Each side of this vehicle frame has a rocking arm outside the long web. The part stiffens the base plate there, in line with a cross web on the inner side. 400 are needed a year.

Measured outward (x) from the long web's outer face and up (z) from the base plate:

- The long web is 6 mm steel, 122 mm high.
- The base plate is 8 mm steel, milled to 7 mm under the feet, and about 260 mm wide beside the arm. Its locating slot is 30.4 x 6.4 mm, centred at x = 31, its length along x.
- Two bearing feet beside the part push the plate up, hardest when the vehicle starts: 0.9 kN at x = 23 and 3.1 kN at x = 113.
- The arm spans x = 58 to 78 and swings down to z = 16.
- A side panel's edge lies at x = 125.

The feet bend the plate about the long web with 0.9 × 23 + 3.1 × 113 = 371 N m. A tapered bracket carries this into the web, and the cross web takes it on from behind.

It is laser-cut from 6 mm S355 and welded, with one tab in the base plate's slot. At the web it is 80 mm high. Even if it took the whole moment alone, the stress would be 371,000/6400 = 58 MPa.

The arm decides the rest. From x = 54 outward the part is only 14 mm high, which leaves 2 mm below the arm at full swing. That low strip cannot carry the load by itself. The base plate does most of the work there: 3.1 × 59 = 183 N m on its 260 mm width gives 86 MPa, even at 7 mm thickness throughout. The part ends at x = 124, just short of the side panel.

The part in FreeCAD (millimetres):

```python
"""Outrigger. x runs outward from the vehicle's middle, with the long web's outer face at 194; y runs up from the ground, with the base plate's upper face at 38."""

import math

import FreeCAD as App
import Part
from FreeCAD import Vector

UP = Vector(0, 0, 1)
SKIRT_Z = 30
BASE_T = 8
FLOOR = SKIRT_Z + BASE_T
WEB_T = 6
WEB_X = 188
WEB_OUT = WEB_X + WEB_T
OUTRIGGER_END, OUTRIGGER_KNEE, OUTRIGGER_LOW, OUTRIGGER_HIGH = 318, 248, 52, 118
TAB_L = 30
TAB_H = 7
OUTRIGGER_TABS = (225,)


def outline(points):
    """A face from corners (x, y) or (x, y, radius)."""
    corners = [Vector(p[0], p[1], 0) for p in points]
    bends = []
    for i, (x, y, *radius) in enumerate(points):
        corner = corners[i]
        if radius:
            r = radius[0]
            back = (corners[i - 1] - corner).normalize()
            ahead = (corners[(i + 1) % len(corners)] - corner).normalize()
            half = back.getAngle(ahead) / 2
            start = corner + back * (r / math.tan(half))
            middle = corner + (back + ahead).normalize() * (r / math.sin(half) - r)
            end = corner + ahead * (r / math.tan(half))
            bends.append((start, middle, end))
        else:
            bends.append((corner,))
    edges = []
    for i, bend in enumerate(bends):
        edges.append(Part.LineSegment(bends[i - 1][-1], bend[0]).toShape())
        if len(bend) == 3:
            edges.append(Part.Arc(*bend).toShape())
    return Part.Face(Part.Wire(edges))


def tabs(places):
    """The corners of tabs along an edge that stands on the base plate."""
    return [(at + s * TAB_L / 2, z) for at in places for s, z in ((-1, FLOOR), (-1, FLOOR - TAB_H), (1, FLOOR - TAB_H), (1, FLOOR))]


result = outline([(WEB_OUT, FLOOR), *tabs(OUTRIGGER_TABS), (OUTRIGGER_END, FLOOR), (OUTRIGGER_END, OUTRIGGER_LOW, 4), (OUTRIGGER_KNEE, OUTRIGGER_LOW, 6), (WEB_OUT + 2 * WEB_T, OUTRIGGER_HIGH, 4), (WEB_OUT, OUTRIGGER_HIGH)]).extrude(UP * WEB_T)
Part.show(result)
```
